Locking pliers need their stationary upper jaw. Datum: the moving jaw's pivot, with x toward the handles and y away from the moving jaw.

- Grips mild steel pipe, nuts and sheet against a toothed moving jaw 12 mm wide. The two meet on the line y = -3, and the moving jaw's tip is at x = -62.
- Between x = -32 and -18 the moving jaw carries a wire-cutting edge that closes on the same line.
- Held in a pressed steel handle: two cheeks 7.7 mm apart, front edges near x = -20.5, closed above by a rounded back whose inside passes through (-16, 20.8) and (3, 14.2).
- The moving jaw's boss, 7.5 mm in radius, turns about the datum between the same cheeks.
- Both cheeks have a 4 mm hole at (-15.85, 3.82) for a 4 × 10 mm dowel pin, which passes through the jaw.
- Load: 7.4 kN in +y at x = -34.7.
- Dust, weld spatter and oil.
- 100,000 a year.

The jaw must bite steel and carry 7.4 kN into a thin-walled handle. I drop forge it in 42CrMo4 and harden it to 50 HRC. Brazing would soften it again, so the jaw is induction hardened after it is brazed into the handle, and the filler must stay solid at the 850 °C or so which that takes. Forging gives the thick pad and thinner tang in one piece, with 5° draft and 0.5 mm of stock on the faces that are ground.

The pad is 12 mm wide, like its partner. Eight 90° vee grooves at 2.9 mm pitch follow a hollow, so round work seats on several teeth. Behind it, a 5.5 mm thick anvil ends flat on the bite line for the cutting edge.

Just ahead of the cheeks the jaw is about 25 mm high. Even at anvil thickness throughout, bending is 7400 × 12.7 / (5.5 × 25² / 6) = 164 MPa.

The tang is ground to 7.5 mm, leaving 0.1 mm a side for braze. It reaches over the moving boss with 0.6 mm of clearance, which lengthens the joint. A 4 mm cross hole takes a pin that locates the jaw during brazing.

The model, in CadQuery:

```python
"""Fixed jaw."""

import math

import cadquery as cq

jaw_t = 7.5
pad_t = 12
anvil_t = 5.5
forged_draft, forged_r, stock = 5, 2, 0.5  # stock: on the faces that are ground
bite = -3  # the line on which the jaws meet
tip_x = -62
pad_end = -32
first_tooth, tooth_pitch = -55, 2.9
tooth_roots = [1.2, 1.9, 2.9, 4.1, 5, 5.3, 4.6, 2.8]  # from the bite line
pad_corners = [(tip_x - 0.2, -2, 2.8), (tip_x, 6.3, 2.8), (-44, 12.8, 20), (pad_end, 11.6, 7), (pad_end, -2, 2.8)]  # from the bite line
boss_r, boss_room, tang_x = 7.5, 8.1, -21.2  # the tang lies in the handle's round back and reaches over the moving jaw's boss
fixed_jaw_corners = [(tip_x + 1, bite - 1, 2.6), (-boss_room, bite - 1, 2.6), (-boss_room, boss_room, 8), (2.6, boss_room, 2.5), (2.6, 12.6, 2.5),
                     (-19.7, 20.2, 1), (-20.4, 23.3, 2.5), (-38, 18.8, 45), (tip_x + 1.5, 4, 3)]
anvil_h = 7.5
dent_at = (-16.3, 0.3)
pin_d = 4
handle_slope = -12.5


def turned(point, angle):
    x, y = point
    c, s = math.cos(math.radians(angle)), math.sin(math.radians(angle))
    return (x * c - y * s, x * s + y * c)


def outline(corners):
    points = [(x, y) for x, y, _ in corners]
    sketch = cq.Sketch().polygon(points + points[:1])
    for x, y, radius in corners:
        sketch = sketch.reset().vertices(cq.NearestToPointSelector((x, y, 0))).fillet(radius)
    return sketch.reset()


def forged(corners, thickness):
    """An outline with draft and round edges on both sides of the parting."""
    return (
        cq.Workplane("XY")
        .placeSketch(outline(corners))
        .extrude(thickness / 2 + 1, taper=forged_draft)
        .intersect(cq.Workplane("XY").box(200, 200, thickness))  # trimmed to height
        .faces(">Z")
        .edges()
        .fillet(forged_r)
        .mirror("XY", (0, 0, 0), union=True)
    )


def flats(start, thickness):
    """What is ground off both sides of a jaw, from x = start rearward."""
    return (
        cq.Workplane("XY", origin=(start, 0, thickness / 2))
        .box(50, 60, 2 * stock, centered=(False, True, False))
        .mirror("XY", (0, 0, 0), union=True)
    )


def sunk(at, size, floor):
    """A forged recess in both faces."""
    return (
        cq.Workplane("XY", origin=(*at, floor))
        .placeSketch(cq.Sketch().rect(*size).vertices().fillet(1).reset())
        .extrude(3, taper=-20)
        .mirror("XY", (0, 0, 0), union=True)
    )


def tooth_pad(side):
    """side: 1 for the fixed jaw, -1 for the moving one."""
    return [(x, bite + side * y, r) for x, y, r in pad_corners[::-side]]


def teeth(side):
    """What is cut from a jaw's gripping face: the stock beyond the bite line, and vee grooves of 90 degrees."""
    profile = (
        cq.Sketch()
        .push([(-boss_r + tip_x / 2, bite - side * 2)])
        .rect(-tip_x, 4)
        .reset()
        .push([(first_tooth + k * tooth_pitch, bite + side * (root - 6)) for k, root in enumerate(tooth_roots)])
        .regularPolygon(6, 4)
        .reset()
        .clean()
    )
    return cq.Workplane("XY").placeSketch(profile).extrude(pad_t, both=True)


def fixed_jaw_forging():
    return (
        forged(fixed_jaw_corners, jaw_t + 2 * stock)
        .cut(sunk((pad_end + 4, bite + 2), (14, 2 * anvil_h - 4), anvil_t / 2))
        .union(forged(tooth_pad(1), pad_t + 2 * stock))
    )


pin_hole = (
    cq.Workplane("XY")
    .pushPoints([turned(dent_at, handle_slope)])
    .circle(pin_d / 2)
    .extrude(pad_t, both=True)
)

result = (
    fixed_jaw_forging()
    .cut(teeth(1))
    .cut(flats(tip_x - 1, pad_t))
    .cut(flats(tang_x, jaw_t))
    .cut(pin_hole)
)
```
